- Carries a cylinder's push from its piston to a socket on a crosshead. Stroke 74 mm.
- Piston end: a flat face with an M16 x 1.5 thread, 23 mm deep.
- Between: a gland 34 mm long against which the piston stops. Its guide ring and wiper run on 35 mm.
- Socket: 40 mm across, with a 20 mm bore at least 20 mm deep. An M8 set screw enters it 9 mm from the mouth.
- With the rod fully in, socket and gland must stay at least 5 mm apart.
- Load: 107 kN of compression, 118 kN at most. The return pull is slight.
- The exposed length meets grit, salt and water.
- Volume: 1,000 a year.

The push should pass through flat shoulders, not through a thread or a screw. So the 35 mm body ends square at both sides. A 19.8 mm spigot, 18 mm long, only centres it in the socket, and the M16 thread only keeps it on the piston.

The body is 114 mm long: 34 for the gland, 74 of stroke and 6 of clearance. At 118 kN it carries 123 MPa. The shoulder on the socket, 33 mm across inside its chamfer, carries about 220 MPa, which C45 bears.

A groove 9 mm wide and 1 mm deep takes the set screw's tip, with room for error along the rod. A relief behind the thread lets the piston seat on the shoulder.

It is turned, ground on the 35 mm length and hard-chromed 20 µm thick against rust and the wiper's rubbing. The thread is masked.

CAD program (CadQuery, mm):

```python
"""Rod."""

import cadquery as cq

CHAMFER = 1
TIP_GROOVE_W, TIP_GROOVE_H = 9, 1  # grooves for the tips of set screws
SOCKET_BORE = 20
SOCKET_TO = 45
SOCKET_SCREW = 36
RELIEF_L = 3
RELIEF_DEPTH = 2.4
ROD_D, ROD_L, ROD_SPIGOT, ROD_THREAD, ROD_THREAD_L = 35, 114, 18, 16, 20  # M16 x 1.5
ROD_SPIGOT_D = SOCKET_BORE - 0.2  # the socket is bored before it is welded


def ring(outside, bore, length, z):
    """A ring that stands on the height z."""
    return (
        cq.Workplane("XY", origin=(0, 0, z))
        .circle(outside / 2)
        .circle(bore / 2)
        .extrude(length)
    )


def tip_groove(d, z):
    """The room of a groove for a set screw's tip."""
    return ring(d + 1, d - 2 * TIP_GROOVE_H, TIP_GROOVE_W, z - TIP_GROOVE_W / 2)


shaft = (
    cq.Workplane("XY")
    .circle(ROD_D / 2)
    .extrude(ROD_L)
    .edges("%CIRCLE")
    .chamfer(CHAMFER)
)
spigot = (
    cq.Workplane("XY")
    .circle(ROD_SPIGOT_D / 2)
    .extrude(-ROD_SPIGOT)
    .faces("<Z")
    .edges()
    .chamfer(CHAMFER)
)
thread = (
    cq.Workplane("XY")
    .circle(ROD_THREAD / 2)
    .extrude(ROD_L + ROD_THREAD_L)
    .faces(">Z")
    .edges()
    .chamfer(CHAMFER)
)

result = (
    shaft.union(spigot)
    .union(thread)
    .cut(ring(ROD_THREAD + 1, ROD_THREAD - RELIEF_DEPTH, RELIEF_L, ROD_L))
    .cut(tip_groove(ROD_SPIGOT_D, SOCKET_SCREW - SOCKET_TO))
)
```
